- Joins the protective earth on a motor's internal circuit board to its metal end bracket.
- Datum: face of a boss on the bracket, on the axis of its 3.4 mm hole. The boss is 7.4 mm across.
- An M3 screw comes through this hole from outside, after the bracket and rotor are in place. Nobody can reach the link then, and the screw's tip ends 2.6 mm above the boss.
- The board's near face lies 6.2 mm above the boss. Its solder land runs from 6 to 10.5 mm to one side of the screw.
- Resin later buries everything more than 3.1 mm above the boss. The bracket is fitted after that, so heights vary a little.
- Conductor section: at least that of the phase wire, 0.5 mm².
- 60,000 a year.

The screw is driven blind, so the thread has to be in the link itself. I stamp it from 0.8 mm C260 brass, which draws well, conducts and takes tin for soldering.

At one end is a 6.4 mm eye. The die extrudes a collar from it, 3.5 mm across and 0.8 mm high, so the M3 thread is 1.6 mm long instead of 0.8. The screw's tip passes it and still stops below the resin.

The sheet limits the collar's size. With a 2.8 mm bore for a forming tap, its 1.6 mm height, sheet included, needs 5.5 mm³ of brass, and the sheet within its outline holds 5.7 mm³ once a 1.8 mm hole is pierced for the punch. A collar 3.8 mm across and 1 mm high would need 9.3 mm³, and the sheet there holds only 7.0.

From the eye a 4 mm wide strip runs out 6 mm, turns up, and turns again into a flat foot that meets the board at 6.2 mm. The foot ends 10.5 mm from the screw.

The eye and the lower part of the leg stay out of the resin. They can bend slightly as the screw draws the eye onto its boss, which takes up the height error without pulling on the solder. The strip's section is 3.2 mm², six times the phase wire's.

CAD program (build123d, mm):

```python
"""Earth link. A tapped eye on the bracket (z = 0), a leg that gives a little, and a foot on the connection board"""

from build123d import *

PLATE_HEAD = 2.5
PLATE_T = 1.5
COVER_H = 21.5
BRACKET_T = 4.5
Z_PLATE = PLATE_HEAD
Z_COVER = Z_PLATE + PLATE_T
Z_BRACKET = Z_COVER + COVER_H
Z_HOUSING = Z_BRACKET + BRACKET_T
EARTH_BOSS = 1.5
LINK_T, LINK_W, LINK_EYE, LINK_LEG, LINK_L = 0.8, 4, 6.4, 6, 10.5  # earth link; leg and end lie so far from its screw
LINK_COLLAR_D, LINK_COLLAR = 3.5, 0.8  # outside, and height over the sheet; the pierced sheet holds brass for no more
Z_STACK = 47
OUTER_CHEEK = (8.4, 7.7)
BOARD_T = 1.6
Z_RING_BOARD = Z_STACK - OUTER_CHEEK[1] - BOARD_T


def outline(corners, plane=Plane.XY):
    """A sketch through corners (x, y) or (x, y, radius)."""
    with BuildSketch(plane) as sketch:
        Polygon(*[c[:2] for c in corners], align=None)
        for x, y, radius in (c for c in corners if c[2:] and c[2]):
            fillet(sketch.vertices().sort_by_distance((x, y, 0))[0], radius)
    return sketch.sketch


def section(corners):
    """A sketch through corners (x, z), seen from the side."""
    return outline(corners, Plane.XZ)


UP = (Align.CENTER, Align.CENTER, Align.MIN)
Z_EARTH = Z_HOUSING + EARTH_BOSS

high = Z_RING_BOARD - Z_EARTH
path = [(0, 0), (LINK_LEG + LINK_T, 0, 2 * LINK_T), (LINK_LEG + LINK_T, high - LINK_T, LINK_T), (LINK_L, high - LINK_T),
        (LINK_L, high), (LINK_LEG, high, 2 * LINK_T), (LINK_LEG, LINK_T, LINK_T), (0, LINK_T)]
with BuildPart() as link:
    extrude(section(path), amount=LINK_W / 2, both=True)
    Cylinder(LINK_EYE / 2, LINK_T, align=UP)
    Cylinder(LINK_COLLAR_D / 2, LINK_T + LINK_COLLAR, align=UP)
    Hole(3 / 2)

result = link.part
```
